The elbow housing of a painting robot is open at the rear, so that fitters can reach a motor and cable plugs. We need a lid for it. Positions are (y, z) from the elbow axis, in mm, seen with y to the robot's left.

The housing's flat rim lies between y −110 and 64 and z 97 and 300. Its lower left corner is cut off from (34, 97) to (64, 128), its upper left one from (64, 250) to (46, 270), and above z 270 it narrows to y −98…33. The opening runs from y −92 to 53 and z 126 to 262, but up to z 215 its left side stands at y 42. M4 threads: (−98, 108), (−50, 108), (40, 114), (57, 148), (57, 186), (57, 224), (20, 286), (−84, 286), (−103, 240), (−103, 175). A 2 mm rubber gasket lies between.

Allow 20 mm of free depth outside the rim for the slack of a cable loop that twists. The lid carries no load from the arm, but keeps out paint mist and takes knocks. Yearly need: 300.

A flat plate would leave the loop's slack no room outside the rim, so the lid is domed. Pressing this uneven outline in sheet needs a die that 300 a year would hardly repay; a sand casting in A356 needs only a pattern and one core.

The dome stands 28 mm high with a wall of about 4 mm, which leaves 24 mm for the cables. Its sides lean 18°, so it draws easily from the sand and paint runs off. A 3 mm fillet rounds the outside corner where they meet the flange: at a sharp one the mould's edge would crumble, and a knock could start a crack.

Round it runs a 5 mm flange that follows the housing's rim. Its underside has 3 mm of stock and is milled flat, because the gasket can only even out small errors. Each of the ten M4 holes has an 8 mm spot face, cut 1 mm into the flange, so the heads sit square on a cast surface. That leaves 4 mm under them.

CAD program (CadQuery, mm):

```python
"""Rear cover. X and Y are the brief's y and z; the milled rim lies on Z = 0, and the dome stands toward -Z, away from the housing."""

import math
import cadquery as cq

DOWN = (0, 0, -1)
CLEARANCE = {3: 3.4, 4: 4.5, 5: 5.5, 6: 6.6, 8: 9, 10: 11, 12: 13.5, 16: 17.5, 20: 22}  # ISO 273, medium

STOCK = 3
REAR_COVER = [(-109, 98, 12), (34, 98, 12), (63, 128, 10), (63, 250, 10), (46, 269, 8), (34, 272, 6), (30, 298, 8), (-94, 298, 8), (-99, 276, 10), (-109, 264, 10)]
REAR_DOME = [(-93, 118, 20), (22, 118, 20), (47, 140, 20), (47, 250, 20), (22, 276, 20), (-93, 276, 20)]
REAR_FLANGE, REAR_DOME_HEIGHT, REAR_DOME_DRAFT, REAR_WALL = 5, 28, 18, 4
REAR_FILLET = 3  # outside, between dome and flange
REAR_SPOTS = [(-98, 108), (-50, 108), (40, 114), (57, 148), (57, 186), (57, 224), (20, 286), (-84, 286), (-103, 240), (-103, 175)]


def outline(corners, z):
    """A closed outline round corners (x, y, radius), on a workplane at z that faces down."""
    corners = [(x, -y, r) for x, y, r in reversed(corners)]  # the workplane's y runs along -Y
    sketch = cq.Workplane(cq.Plane((0, 0, z), (1, 0, 0), DOWN))
    for i, (x, y, radius) in enumerate(corners):
        here = cq.Vector(x, y, 0)
        before = cq.Vector(*corners[i - 1][:2], 0)
        after = cq.Vector(*corners[(i + 1) % len(corners)][:2], 0)
        a, b = (before - here).normalized(), (after - here).normalized()
        half = a.getAngle(b) / 2
        leg, bulge = radius / math.tan(half), radius / math.sin(half) - radius
        start = here + a * leg
        sketch = sketch.lineTo(start.x, start.y) if i else sketch.moveTo(start.x, start.y)
        sketch = sketch.threePointArc(here + (a + b).normalized() * bulge, here + b * leg)
    return sketch.close()


def prism(corners, top, bottom, draft, radius=0.0):
    """An outline at `top` drawn down to `bottom`, with draft and a rounded far edge."""
    body = outline(corners, top).extrude(top - bottom, taper=draft)
    return body.faces("<Z").edges().fillet(radius) if radius else body


def rear_cover_outside():
    cover = prism(REAR_COVER, STOCK, -REAR_FLANGE, 3)
    dome = prism(REAR_DOME, 0, -REAR_DOME_HEIGHT, REAR_DOME_DRAFT, 8)
    body = cover.union(dome)
    flange = body.faces("|Z").faces(">Z[1]").val()  # between the dome's top and the rim
    return body.newObject(flange.innerWires()[0].Edges()).fillet(REAR_FILLET)


def rear_cover_room():
    """The dome's hollow, lengthened beyond the rim to where its draft meets the dome's outline."""
    top = (REAR_WALL + 0.5) / math.tan(math.radians(REAR_DOME_DRAFT))
    return prism(REAR_DOME, top, REAR_WALL - REAR_DOME_HEIGHT, REAR_DOME_DRAFT, 4)


part = rear_cover_outside().cut(rear_cover_room())

# milled rim
part = part.cut(cq.Workplane("XY", origin=(-23, 198, 0)).box(178, 206, STOCK + 1, centered=(True, True, False)))

# rim screws, with counterbores from the dome's side
seats = cq.Workplane("XY", origin=(0, 0, 1 - REAR_FLANGE)).pushPoints(REAR_SPOTS)
part = part.cut(seats.circle(CLEARANCE[4] / 2).extrude(REAR_FLANGE))
seats = cq.Workplane("XY", origin=(0, 0, 1 - REAR_FLANGE)).pushPoints(REAR_SPOTS)
part = part.cut(seats.circle(8 / 2).extrude(-2))

result = part
```
